Two film rollers stand upright in a carriage. Each needs a holder for its lower bearing, which also carries the roller's weight, so 600 holders a year.

The holder goes into a steel floor plate 7.94 thick, from below. The plate's hole is 50.3 across, with three M5 threads evenly spaced on a 64 mm circle. The bearing is a sealed 6004, 42 across and 12 wide, on a 20 mm shaft; its inner ring ends at about 27 across, and its outer ring begins at about 37. The bearing's upper face must be level with the plate's top.

Under the plate, a soft safety cushion leaves a pocket 82 across and 10.5 deep, which must also hold the screw heads, 2.8 high. Film wraps each roller and pulls with up to 450 N, about half of it on this bearing. Expect dust and film scraps.

The pocket is only 10.5 deep, so most of the bearing has to sit inside the plate's own thickness. A turned flanged cup does that. Its 50 mm spigot stands 8 mm into the plate, and its 78 mm flange is 7 thick. With the screw heads it takes 9.8 of the pocket.

6061-T6 turns quickly and is strong enough: 225 N on a 42 × 12 seat is under 0.5 MPa. The wall round the bearing is 4 mm.

The seat is 41.98 across and 12 deep, a light press, so this bearing fixes the roller's height. Below it a 3 mm lip with a 35 mm opening carries the outer ring only and leaves the inner ring and shaft free. Three 5.5 mm holes take the screws.

CAD program (build123d, mm):

```python
"""Bearing cup, drawn upside down: z = 0 is the floor plate's underside, and +z points down."""

import math
from build123d import *

CLEAR = {3: 3.4, 4: 4.5, 5: 5.5, 6: 6.6, 8: 9, 10: 11, 12: 13.5}
CONE = None  # in a turned outline: a lead-in from one diameter to the next


def polar(r, angle, centre=(0, 0)):
    return centre[0] + r * math.cos(math.radians(angle)), centre[1] + r * math.sin(math.radians(angle))


def circle_of(count, d, start=0, centre=(0, 0)):
    return [polar(d / 2, start + 360 * k / count, centre) for k in range(count)]


def outline(points, plane=Plane.XY):
    """A closed outline; a third number rounds that corner."""
    with BuildSketch(plane) as sketch:
        Polygon(*[p[:2] for p in points], align=None)
        for x, y, radius in (p for p in points if len(p) == 3):
            fillet(sketch.vertices().sort_by_distance((x, y, 0))[0], radius)
    return sketch.sketch


def turned(outside, inside=None, edge=0.5, z=0):
    """Half the section of a turned piece from its (diameter, length) steps, upward from z. Outer corners are chamfered."""
    def side(steps):
        points, height = [], z
        for d, length in steps:
            points += [] if d is CONE else [Vector(d / 2, height), Vector(d / 2, height + length)]
            height += length
        return points
    bore = inside if isinstance(inside, list) else [(inside or 0, sum(length for _, length in outside))]
    corners, points = side(outside) + side(bore)[::-1], []
    for a, p, b in zip(corners[-1:] + corners, corners, corners[1:] + corners[:1]):
        broken = edge and p.X and (p - a).cross(b - p).Z > 0 and min((p - a).length, (b - p).length) > 2.2 * edge
        points += [p + (q - p).normalized() * edge for q in (a, b)] if broken else [p]
    return outline([(p.X, p.Y) for p in points], Plane.XZ)


def holes(d, points, plane=Plane.XY, depth=3000):
    """Drills the piece that is being built, square to the plane and as deep to either side of it."""
    with Locations(*[plane.location * Pos(*p) for p in points]):
        Cylinder(d / 2, 2 * depth, mode=Mode.SUBTRACT)


CUP_SCREWS = circle_of(3, 64)
seat = 41.98
depth = 12

with BuildPart() as part:
    revolve(turned([(50, 8), (78, 7)], [(seat, depth), (35, 15 - depth)], z=-8))
    holes(CLEAR[5], CUP_SCREWS)

result = part.part
```
